We need a bumper that keeps walls off one rotor of a toy quadcopter. Datum: the rotor's axis, x pointing outboard along the arm, z up from the body's joint.

It mounts on the motor's cover, a dome of 17.5 mm radius about x = −1.5, 12 mm high. The cover has a flat recess at z = 4.5 that begins 7.35 mm from the axis and opens outboard, splaying 54° each side of x from (3.3, ±8.4). In it are a boss for a 1.4 mm screw at (10.5, 0), with its top at z = 6.5, and two 2.2 mm holes at (7.8, ±8.5).

The blades sweep a 73 mm radius, and nothing may stand above z = 26 beneath them. The body's sides run at 45° to x; in those two directions stay within 104 mm of the axis.

The worst bump is a 145 g aircraft at 1 m/s, about 0.07 J on one guard, and the wall must not reach the blades. Four per aircraft, 800,000 a year.

A bumper has to give and spring back, so it is polypropylene, moulded in one piece and parted along the widest line of spokes and rim.

The rim is an arc of 90 mm radius over 88°, centred 5.5 mm inboard of the rotor. Its inner ledge stays 8.5 mm outside the blade tips, and its top below z = 21, so it has room to flex. By estimate it takes 0.1 J, at 13 N, before it reaches them; samples must confirm that.

Three spokes, 30° apart, carry the push to the foot. They are 4.8 mm deep at the foot, where a push on the rim bends them most, and 2.6 mm at the rim. The rim is an upright band 1.6 mm wide, 5 mm deep in the middle and 3 mm at its ends.

The foot fills the cover's recess and carries on its dome as a thin shell. Two 2 mm pegs take the twist, so one screw is enough.

The model, in FreeCAD:

```python
"""Guard."""

import math

import FreeCAD as App
import Part
from FreeCAD import Vector

POD_R, POD_SET_IN = 17.5, 1.5
POD_HIGH, POD_FULL = 12, 4  # height and fullness above the rim
DRAFT = 1
SINK = 0.1  # a section's centre lies this share of its height past the rim, which gives the rim its draft
CLEAR = 1.7
HEAD_ROOM = 3
TUBE = 4.8
FLOOR = 1
SEAT_Z, SEAT_R, SEAT_CORNER, SEAT_SPLAY = 4.5, 7.6, (3.6, 8.4), 54
SEAT_LOBE_R = 2.6
GUARD_SCREW, GUARD_JOIN, GUARD_PEGS, PEG_D = (10.5, 0), 6.5, [(7.8, 8.5), (7.8, -8.5)], 2
GUARD_CENTRE, GUARD_R, GUARD_SWEEP, SPOKE_ANGLE = -5.5, 90, 88, 30
GUARD_ROOT, GUARD_Z, GUARD_TILT, GUARD_BOSS_Z = 22, 15.3, 8, 11.4
SPOKE_WIDE, SPOKE_FLARE, SPOKE_DEEP = 2.3, 4, (4.8, 2.6)  # depth at the foot and at the rim
BAND_WIDE, BAND_DEEP, LEDGE = 1.6, (5, 3), (3.4, 1.4)  # the rim: a band, deepest in the middle, with a ledge inside it between the spokes


def polar(r, bearing, z=0):
    return Vector(r * math.cos(math.radians(bearing)), r * math.sin(math.radians(bearing)), z)


def lean(height, angle=DRAFT):
    return abs(height) * math.tan(math.radians(angle))


def posts(d, tip, root, *centres):
    """Bosses or cored holes that are d across at the tip and widen by the draft to the root."""
    way = Vector(0, 0, math.copysign(1, root - tip))
    return [Part.makeCone(d / 2, d / 2 + lean(root - tip), abs(root - tip), Vector(x, y, tip), way) for x, y in centres]


def counterbore(join, mouth, centre):
    """Clearance hole and room for the head of a screw that clamps a floor against the height join."""
    seat = join + FLOOR
    hole = Part.makeCylinder(CLEAR / 2, FLOOR + 0.01, Vector(*centre, join - 0.01))
    return [hole, *posts(HEAD_ROOM, seat, mouth, centre)]


def skin_height(r):
    """Height of the pod's skin at the distance r from its middle."""
    return POD_HIGH * (math.sqrt(max(SINK**2 + (1 + 2 * SINK) * (1 - (r / POD_R) ** POD_FULL), 0)) - SINK)


def pod_skin(inset=0.0):
    """The outer half of the pod as one solid, inset below the skin."""
    steps, last = 40, math.acos(SINK)
    points = []
    for k in range(steps + 1):
        r = POD_R * math.sin(last * k / steps) / math.sin(last)
        fall = (skin_height(r - 1e-4) - skin_height(r + 1e-4)) / 2e-4
        normal = Vector(0, -fall, 1).normalize()
        points.append(Vector(-POD_SET_IN, -r, skin_height(r)) - normal * inset)
    points[0] = Vector(-POD_SET_IN, 0, points[0].z)
    curve = Part.BSplineCurve()
    curve.interpolate(points)
    base = Part.makePolygon([points[-1], Vector(-POD_SET_IN, 0, points[-1].z), points[0]])
    profile = Part.Face(Part.Wire([curve.toShape(), *base.Edges]))
    return profile.revolve(Vector(-POD_SET_IN, 0, 0), Vector(0, 0, 1), 180)


def guard_seat(more, z):
    """The plan of the guard's foot: round the fairing, into a lobe for each peg, and out over the pod's edge."""
    corner = Vector(*SEAT_CORNER, 0)
    start = math.degrees(math.atan2(corner.y, corner.x) - math.acos(SEAT_R / corner.Length))
    a, b = start + 180, SEAT_SPLAY + 90  # the ways the lobe's two sides face
    lobe = corner - (polar(1, a) + polar(1, b)) * (SEAT_LOBE_R / (1 + math.cos(math.radians(a - b))))
    lobe.z = z
    r = SEAT_LOBE_R + more
    left = [polar(SEAT_R - more, start, z), lobe + polar(r, a), lobe + polar(r, (a + b) / 2), lobe + polar(r, b)]
    far = left[3] + polar(20, SEAT_SPLAY)
    right = [Vector(p.x, -p.y, z) for p in left]
    outside = [left[3], far, Vector(25, far.y, z), Vector(25, -far.y, z), Vector(far.x, -far.y, z), right[3]]
    return Part.Wire([
        Part.Arc(right[0], Vector(SEAT_R - more, 0, z), left[0]).toShape(),
        Part.LineSegment(left[0], left[1]).toShape(),
        Part.Arc(left[1], left[2], left[3]).toShape(),
        *Part.makePolygon(outside).Edges,
        Part.Arc(right[3], right[2], right[1]).toShape(),
        Part.LineSegment(right[1], right[0]).toShape(),
    ])


def drafted_seat(more, z0, z1):
    """The foot's plan extruded from z0 up to z1, narrowing by the draft."""
    return Part.makeLoft([guard_seat(more, z0), guard_seat(more - lean(z1 - z0), z1)], True, True)


def guard_height(r, bearing):
    """The spokes leave the foot level and curve up to the rim, which lies in a tilted plane."""
    root = SEAT_Z + 0.2
    end = GUARD_Z + GUARD_R * (1 - math.cos(math.radians(bearing))) * math.tan(math.radians(GUARD_TILT))
    return root + (end - root) * (max(r - GUARD_ROOT, 0) / (GUARD_R - GUARD_ROOT)) ** 1.7


def bar_section(r, bearing, across, wide, above, below):
    """An oval on the guard's middle surface, square to a spoke (across = 90) or to the rim (0)."""
    centre = Vector(GUARD_CENTRE, 0, guard_height(r, bearing)) + polar(r, bearing)
    side = polar(wide / 2, bearing + across)
    turns = [k * math.pi / 6 for k in range(12)]
    points = [centre + side * math.sin(t) - Vector(0, 0, math.cos(t) * (below if math.cos(t) > 0 else above)) for t in turns]
    curve = Part.BSplineCurve()
    curve.interpolate(Points=points, PeriodicFlag=True, Parameters=[float(k) for k in range(13)])
    return Part.Wire([curve.toShape()])


def loft(sections):
    return Part.makeLoft(sections, True, False, False, 8)


def spoke(bearing, root, flare):
    """Deep at the foot, where a push on the rim bends it most; root: its width there, flare: its width at the rim.
    The three take 13 N and 0.1 J, a bump at 1.17 m/s, before the rim reaches the blades."""
    sections = []
    for k in range(11):
        t = k / 10
        deep = SPOKE_DEEP[0] + (SPOKE_DEEP[1] - SPOKE_DEEP[0]) * t**1.5
        below = 1 + (deep / 2 - 1) * min(t / 0.3, 1)
        wide = SPOKE_WIDE + (root - SPOKE_WIDE) * (1 - t) ** 4 + (flare - SPOKE_WIDE) * t**8
        sections.append(bar_section(17 + (GUARD_R - 17) * t, bearing, 90, wide, deep - below, below))
    cover = Part.makeCylinder(POD_R - 0.25, SEAT_Z, Vector(-POD_SET_IN, 0, 0))
    return loft(sections).cut(cover)  # clears the pod cover


half = GUARD_SWEEP / 2

room = pod_skin(1).common(drafted_seat(-1, SEAT_Z - 1, 16))
room = room.cut(posts(TUBE - 0.2, GUARD_JOIN, 16, GUARD_SCREW) + posts(PEG_D, SEAT_Z, 16, *GUARD_PEGS))

sections = []
for k in range(-5, 6):
    deep = BAND_DEEP[0] + (BAND_DEEP[1] - BAND_DEEP[0]) * (k / 5) ** 2
    sections.append(bar_section(GUARD_R, half * k / 5, 0, BAND_WIDE, deep / 2, deep / 2))
rim = loft(sections)
rim = rim.makeFillet(0.25, [edge for face in rim.Faces if isinstance(face.Surface, Part.Plane) for edge in face.Edges])
widths = [(k, LEDGE[0] - 1.2 * (k / 4) ** 2) for k in range(-4, 5)]
ledge = loft([bar_section(GUARD_R + 0.4 - wide / 2, SPOKE_ANGLE * k / 4, 0, wide, LEDGE[1] / 2, LEDGE[1] / 2) for k, wide in widths])
rim = rim.fuse(ledge)

guard = pod_skin().common(drafted_seat(-0.1, SEAT_Z, 16))
guard = guard.fuse(posts(TUBE - 0.1, GUARD_BOSS_Z, GUARD_JOIN + 2, GUARD_SCREW))
guard = guard.fuse([spoke(0, 3.4, SPOKE_WIDE), spoke(SPOKE_ANGLE, SPOKE_WIDE, SPOKE_FLARE), spoke(-SPOKE_ANGLE, SPOKE_WIDE, SPOKE_FLARE)])
guard = guard.fuse(rim)
guard = guard.cut(room)
for x, y in GUARD_PEGS:
    tip = Part.makeCone(PEG_D / 2 - 0.3, PEG_D / 2, 0.4, Vector(x, y, SEAT_Z - 2))
    peg = Part.makeCylinder(PEG_D / 2, 1.6, Vector(x, y, SEAT_Z - 1.6))
    guard = guard.fuse([tip, peg])
guard = guard.cut(counterbore(GUARD_JOIN, 14, GUARD_SCREW))
for x, y in GUARD_PEGS:  # a shallow eye over each peg
    guard = guard.cut(posts(PEG_D + 0.2, skin_height(math.hypot(x + POD_SET_IN, y)) - 0.5, 14, (x, y)))

result = guard.removeSplitter()
Part.show(result)
```
